The fastest wheel of a four-stage train takes the motor's pinion down by 12:50 and drives the next wheel by 13:52. Heights are from the gear plate's top face.

- Axle: fixed steel pin, Ø2.00, with a Ø3.0 foot whose top is at 0.8. Its tip sits in a pit of the cover. The gear stands on the foot.
- Motor pinion: nylon, 12 teeth, module 0.4, shift +0.35, its axis 12.4 away, usable up to 1.8.
- Next wheel: hardened steel, 52 teeth, module 0.4, shift −0.3, its axis 13.0 away, from 2.3 to 5.3.
- Cover: underside at 12.1. It must keep the gear from climbing.

All teeth are 20°, with 0.08 backlash. The gear turns at 120 rpm, either way, greased for life. The next wheel takes about 5 N in normal running and up to 32 N for a moment when the output jams. It should run quietly. 300,000 a year.

Loads are small and speed is highest here, so acetal is enough, and it runs quietly against nylon. Wheel, pinion and neck are one moulding.

The wheel is 1.4 mm thick and matches the motor pinion's top at 1.8, which leaves 0.5 mm below the next wheel. The 13-tooth pinion is shifted by 0.3 to avoid undercut, and runs 0.2 mm past the next wheel's upper face, so all 3 mm of that wheel's width are in mesh. The 32 N of a jam bring 32 / (0.4 × 3.0 × 0.35) = 76 MPa if one tooth takes it all at its tip. That is above acetal's yield, so even a short jam needs a test.

A slim neck rises to 0.2 mm below the cover. It limits the end play without a clip and makes the bore 11 mm long, which limits the wobble. The bore is Ø2.1 and opens to Ø2.23 at the top of the neck, for draft.

A well under the wheel, Ø7 × 0.4, takes the top of the pin's foot. The gate sits in it as well, where its stub touches nothing.

The part in CadQuery (millimetres):

```python
"""First gear. Wheel and pinion, with a neck up to the cover; z = 0 is the wheel's underside.

WHEEL_Z and COVER_Z count from the back of the motor's can, 23.5 below the gear plate's top face.
"""

from math import acos, cos, degrees, pi, radians, sin, tan
import cadquery as cq


def polar(r, angle):
    return r * cos(radians(angle)), r * sin(radians(angle))


SLOPE = tan(radians(0.6))
END_PLAY = 0.2
RUN_PLAY = 0.1
COVER_Z = 35.6
MESHES = (  # module, pinion's teeth, wheel's teeth, profile shift, backlash
    (0.4, 12, 50, 0.35, 0.08), (0.4, 13, 52, 0.3, 0.08), (0.5, 10, 40, 0.42, 0.08), (0.5, 13, 39, 0.4, 0.05))
WHEEL_Z, WHEEL_H = (23.9, 25.8, 29.4, 31.5), (1.4, 3.0, 1.6, 2.9)
PRESSURE_ANGLE = 20
PINION_ADDENDUM = 0.9
GEAR_NECK_R = 2.0
WELL_D, WELL_H = 7.0, 0.4  # under the first wheel, for its pin's foot and its gate
PIN_D = 2.0
GEAR_TOP = COVER_Z - END_PLAY


def teeth(mesh, wheel):
    """Involute outline of a mesh's pinion or wheel, with a tooth on +x."""
    m, pinion_z, wheel_z, shift, backlash = MESHES[mesh]
    z, shift = (wheel_z, -shift) if wheel else (pinion_z, shift)
    alpha = radians(PRESSURE_ANGLE)
    base, root, tip = m * z / 2 * cos(alpha), m * (z / 2 + shift - 1.25), m * (z / 2 + shift + (1 if wheel else PINION_ADDENDUM))
    half = (pi / 2 + 2 * shift * tan(alpha) - backlash / 2 / m) / z + tan(alpha) - alpha
    start = max(base, root + m / 4)
    radii = [start + (tip - start) * (k / 4) ** 1.5 for k in range(5)]
    flank = [(r, degrees(half - tan(acos(base / r)) + acos(base / r))) for r in radii]
    foot = flank[0][1] + degrees(m / 4 / root)
    outline = cq.Sketch()
    for a in (360 * k / z for k in range(z)):
        for side in (-1, 1):
            involute = cq.Edge.makeSpline([cq.Vector(*polar(r, a + side * w)) for r, w in flank])
            fillet = cq.Edge.makeTangentArc(
                involute.startPoint(), involute.tangentAt(0) * -1, cq.Vector(*polar(root, a + side * foot)))
            outline.edge(involute).edge(fillet)
        outline.arc((0, 0), tip, a - flank[-1][1], 2 * flank[-1][1])
        outline.arc((0, 0), root, a + foot, 360 / z - 2 * foot)
    return outline.assemble()


stage = 1

z, bore = WHEEL_Z[stage - 1], (PIN_D + RUN_PLAY) / 2
neck, top = WHEEL_Z[stage] + WHEEL_H[stage] + END_PLAY - z, GEAR_TOP - z
draft = (top - neck) * SLOPE

wheel = cq.Workplane("XY").placeSketch(teeth(stage - 1, wheel=True)).extrude(WHEEL_H[stage - 1])
pinion = cq.Workplane("XY").placeSketch(teeth(stage, wheel=False)).extrude(neck)
sleeve = (
    cq.Workplane("XZ")
    .polyline([(bore, neck), (GEAR_NECK_R, neck), (GEAR_NECK_R - draft, top), (bore + draft, top)])
    .close()
    .revolve(360, (0, 0, 0), (0, 1, 0))
)
gear = (
    wheel.union(pinion)
    .cut(cq.Workplane("XY").circle(bore).extrude(neck))
    .union(sleeve)
)
if stage == 1:
    gear = gear.cut(cq.Workplane("XY").circle(WELL_D / 2).extrude(WELL_H))

result = gear
```
